Five of these stack into a tube rack for a centrifuge bucket. Each must snap on and pull off by hand, one at a time.

Disks repeat every 15.5 mm. Angles are from the bail's line. Tubes up to 18 mm stand at 40 mm radius at 17.5, -17.5, -52.4, -87.3 and -122.2 degrees, at 16 mm at -52.4 and at 17.9 mm at 37.6, each repeated opposite.

The bail has two springy uprights, 5 mm wide and 3.5 mm thick, inner faces at 46 mm radius. A barb, 0.8 mm proud inwards, sits just above each disk's top face. The upper tips are 3 mm wide and 6.6 mm deep radially, centred at 49.5 mm. Uprights must not spring out of the rack.

The bucket's bore is at least 103 mm across. At speed the disks above press down with 4 kN. Autoclaved; 20,000 a year.

At 20,000 a year this is an injection moulding, in PP for the autoclave. It is cored from below: a 2.5 mm top, a 1.8 mm rim and a 1.3 mm collar round each hole, all with 0.6 degrees of draft. Rim and collars stand on the disk beneath and carry the 4 kN at about 4 MPa. Small pads tie the outer collars to the rim.

Holes are 18.3 mm at the narrow end, with a chamfer on top to lead tubes in.

The two grooves do the snapping. Their floors lie so that a barb overlaps by 0.5 mm a side. For the lowest 3.5 mm, two lips leave a slot only 3.3 mm wide behind the upright: the 3 mm tip passes, the 5 mm upright can't. Above the lips the groove is open outwards, so the upright can bend over them to let a barb by. I estimate 4 to 8 N to push a disk on, still to be tested.

CAD program (CadQuery, mm):

```python
"""Adapter disk. z = 0 is the top face; the rim and a collar round each hole stand on the disk below."""

from math import asin, degrees, radians, sqrt, tan
import cadquery as cq

BORE_R = 51.5
ADAPTER_R = BORE_R - 0.2
DISK_H = 15.5
DISK_TOP = 2.5
DISK_WALL = 1.8
DISK_DRAFT = 0.6
HOLE_WALL = 1.3
HOLE_D, HOLE_PITCH, HOLE_RING = 18.3, 24, 40  # for tubes to 18 mm with caps to 23.5; HOLE_D is the narrow end
HOLE_STEP = 2 * degrees(asin(HOLE_PITCH / 2 / HOLE_RING))
BAIL_R = 49.5
BAIL_T = 3.5
BAIL_W = 5
BAIL_PLAY = 0.15
BAIL_IN = BAIL_R - BAIL_T
TIP_W, TIP_T = 6.6, 3  # the tips stand edgewise, to pass between the lips of the disks' grooves
LIP_H = 3.5


def lean(height, angle):
    return height * tan(radians(angle))


def drafted_block(x, z, length, width, height):
    """A block that stands on z and widens upwards by the draft."""
    growth = 2 * lean(height, DISK_DRAFT)
    return (
        cq.Workplane("XY", origin=(x, 0, z))
        .rect(length, width)
        .workplane(offset=height)
        .rect(length + growth, width + growth)
        .loft(ruled=True)
    )


def hanging_cone(bottom_r, top_r, height):
    """A cone with its top at z = 0."""
    return cq.Solid.makeCone(bottom_r, top_r, height, pnt=cq.Vector(0, 0, -height))


def put(shape, places):
    return cq.Workplane("XY").newObject([shape.moved(place) for place in places])


def tube_places():
    """Two arcs of five round a rhombus of four; the bail passes between the last two of each arc."""
    middle, short = -1.5 * HOLE_STEP, HOLE_RING - HOLE_PITCH
    half = [(HOLE_RING, middle + i * HOLE_STEP) for i in range(-2, 3)] + [(short, middle), (sqrt(HOLE_PITCH ** 2 - short ** 2), middle + 90)]
    return [
        cq.Location((0, 0, 0), (0, 0, 1), a + turn) * cq.Location((r, 0, 0))
        for r, a in half
        for turn in (0, 180)
    ]


def bail_grooves():
    """Each groove has two lips at its foot that close behind the upright, which must bend over them to let a barb past the top face."""
    floor, width = BAIL_IN - BAIL_PLAY, BAIL_W + 2 * BAIL_PLAY
    grooves = cq.Workplane("XY")
    for z, deep, wide in ((-DISK_H, BAIL_T + 2 * BAIL_PLAY, width), (-DISK_H, TIP_W, TIP_T + 2 * BAIL_PLAY), (LIP_H - DISK_H, TIP_W, width + 0.3)):
        for side in (1, -1):
            grooves = grooves.union(drafted_block(side * (floor + deep / 2), z, deep, wide, -z))
    return grooves


draft = lean(DISK_H, DISK_DRAFT)
hole = HOLE_D / 2 + draft
places = tube_places()

disk = (
    cq.Workplane("XZ")
    .polyline([(0, 0), (ADAPTER_R - draft, 0), (ADAPTER_R, -DISK_H), (ADAPTER_R - DISK_WALL, -DISK_H),
               (ADAPTER_R - DISK_WALL - draft, -DISK_TOP), (0, -DISK_TOP)])
    .close()
    .revolve(360, (0, 0, 0), (0, 1, 0))
    .faces(">Z")
    .edges()
    .fillet(0.5)
)

# pads tie the outer collars to the rim
pad = drafted_block(8, -DISK_H, 4, 14, DISK_H - DISK_TOP).val()

result = (
    disk
    .union(put(pad, places[:-4]))
    .union(put(hanging_cone(hole + HOLE_WALL - draft, hole + HOLE_WALL, DISK_H), places))
    .cut(put(hanging_cone(hole - draft, hole, DISK_H), places))
    .cut(put(hanging_cone(hole - 0.5, hole + 0.5, 1), places))
    .cut(bail_grooves())
)
```
